- Joins a welding head's force sensor to a robot's tool flange, because their hole patterns differ.
- Datum: the flange's face and axis.
- Flange, to ISO 9409-1: 200 mm across, with a 100 mm recess 6 mm deep. M12 threads are spaced 30° apart on a 160 mm circle. A 12 mm locating pin takes the place at 0°.
- Sensor: 156 mm across, with a 40 mm pilot that stands 3 mm proud. Six M8 screws on a 118 mm circle come from the sensor's side and reach 12 mm in. An 8 mm pin sits at 59 mm radius, 90° anticlockwise from the flange's pin as seen from the sensor's side.
- Load: up to the sensor's limits, 2,500 N and 400 N m.
- It counts as payload and lengthens the tool, so keep it light and short.
- 300 a year.

The two patterns clash: the sensor's rim, at 78 mm radius, covers part of every flange screw at 80 mm. So those heads must lie below the surface, and that sets the thickness. Thirteen millimetres sink an M12 head and 9 mm stay under it, 22 mm in all.

Six M12 screws, in every second place, are enough. Holding 400 N m by friction at 80 mm radius takes 400 / 0.08 / 0.12 / 6 = 7 kN a screw.

The disc is turned from 6061-T6, drilled on the mill and anodised black. It is 200 mm across, like the flange. A 99.95 mm boss, 5 mm high, centres it in the 6 mm recess without touching the floor. A 40 mm bore takes the sensor's pilot.

The M8 threads are 14 mm deep and end blind. The pins only fix the angle, as both joints are centred already.

CAD program (CadQuery, mm):

```python
"""Head adapter."""

import math
import cadquery as cq

SLIP = 0.05
LEAD = 0.8
PITCH = {3: 0.5, 4: 0.7, 5: 0.8, 6: 1, 8: 1.25, 10: 1.5, 12: 1.75, 16: 2, 20: 2.5, 24: 3}
CLEAR = {3: 3.4, 4: 4.5, 5: 5.5, 6: 6.6, 8: 9, 10: 11, 12: 13.5, 16: 17.5, 20: 22, 24: 25}
HEAD_D = {3: 5.5, 4: 7, 5: 8.5, 6: 10, 8: 13, 10: 16, 12: 18, 16: 24, 20: 30, 24: 46}  # ISO 4762; M24: over the washer

TOOL_D = 200
TOOL_RECESS = 100
TOOL_RECESS_H = 6
TOOL_RING_D = 160
ADAPTER_T = 22
ADAPTER_BOLT_M = 12
ADAPTER_BOLT_SINK = 13
ADAPTER_DOWEL_D = 12
SENSOR_RING_D = 118
SENSOR_BOLT_M = 8
SENSOR_BOLT_LENGTH = 45
SENSOR_BOLT_GRIP = 33
SENSOR_DOWEL_D = 8


def turned(profile):
    """Revolves (radius, height) about the Z axis."""
    return cq.Workplane("XZ").polyline(profile).close().revolve(360, (0, 0), (0, 1))


def lead_in(r, z, way):
    """A shaft's end at z, chamfered; the shaft goes on that way."""
    return ((r - LEAD, z), (r, z + way * LEAD))[::way]


def bored(bore, low, high):
    """The inside of a hub, from its upper end down, chamfered at both."""
    r = bore / 2
    return ((r + LEAD, high), (r, high - LEAD), (r, low + LEAD), (r + LEAD, low))


SENSOR_PILOT = 40
ADAPTER = (*lead_in(TOOL_D / 2, -ADAPTER_T, 1), *lead_in(TOOL_D / 2, 0, -1), ((TOOL_RECESS - SLIP) / 2, 0), *lead_in((TOOL_RECESS - SLIP) / 2, TOOL_RECESS_H - 1, -1),
           *bored(SENSOR_PILOT, -ADAPTER_T, TOOL_RECESS_H - 1))  # mates with ISO 9409-1-160

# The sensor side, looking down; its y runs along -Y
SENSOR_FACE = cq.Plane(origin=(0, 0, -ADAPTER_T), xDir=(1, 0, 0), normal=(0, 0, -1))

# Flange screws and dowel
flange_holes = (
    cq.Workplane(SENSOR_FACE)
    .polarArray(TOOL_RING_D / 2, 30, 360, 6)
    .circle(CLEAR[ADAPTER_BOLT_M] / 2)
    .extrude(-ADAPTER_T - 1)
)
flange_sinks = (
    cq.Workplane(SENSOR_FACE)
    .polarArray(TOOL_RING_D / 2, 30, 360, 6)
    .circle(HEAD_D[ADAPTER_BOLT_M] / 2 + 1)
    .extrude(-ADAPTER_BOLT_SINK)
)
flange_dowel = (
    cq.Workplane(SENSOR_FACE)
    .center(TOOL_RING_D / 2, 0)
    .circle(ADAPTER_DOWEL_D / 2)
    .extrude(-ADAPTER_T - 1)
)

# Sensor screws: tapped blind holes with a drill point
r = SENSOR_BOLT_M / 2
pitch = PITCH[SENSOR_BOLT_M]
c = round(SENSOR_BOLT_M - pitch + 0.01, 1) / 2
depth = math.ceil(SENSOR_BOLT_LENGTH - SENSOR_BOLT_GRIP + 1.5 * pitch)
drilled = depth + 2 * pitch
tap = turned([(0, 0.5), (r, 0.5), (r, -depth), (c, -depth), (c, -drilled), (0, -drilled - 0.6 * c)]).val()
sensor_holes = (
    cq.Workplane(SENSOR_FACE)
    .polarArray(SENSOR_RING_D / 2, 0, 360, 6)
    .eachpoint(lambda loc: tap.moved(loc), True)
)

# Sensor dowel: a reamed blind hole
r = SENSOR_DOWEL_D / 2
drilled = SENSOR_DOWEL_D + 1 + 0.5
ream = turned([(0, 0.5), (r, 0.5), (r, -drilled), (0, -drilled - 0.6 * r)]).val()
sensor_dowel = (
    cq.Workplane(SENSOR_FACE)
    .pushPoints([(0, SENSOR_RING_D / 2)])
    .eachpoint(lambda loc: ream.moved(loc), True)
)

result = turned(ADAPTER).cut(flange_holes).cut(flange_sinks).cut(flange_dowel)
for hole in sensor_holes.vals() + sensor_dowel.vals():
    result = result.cut(cq.Workplane(obj=hole))
```
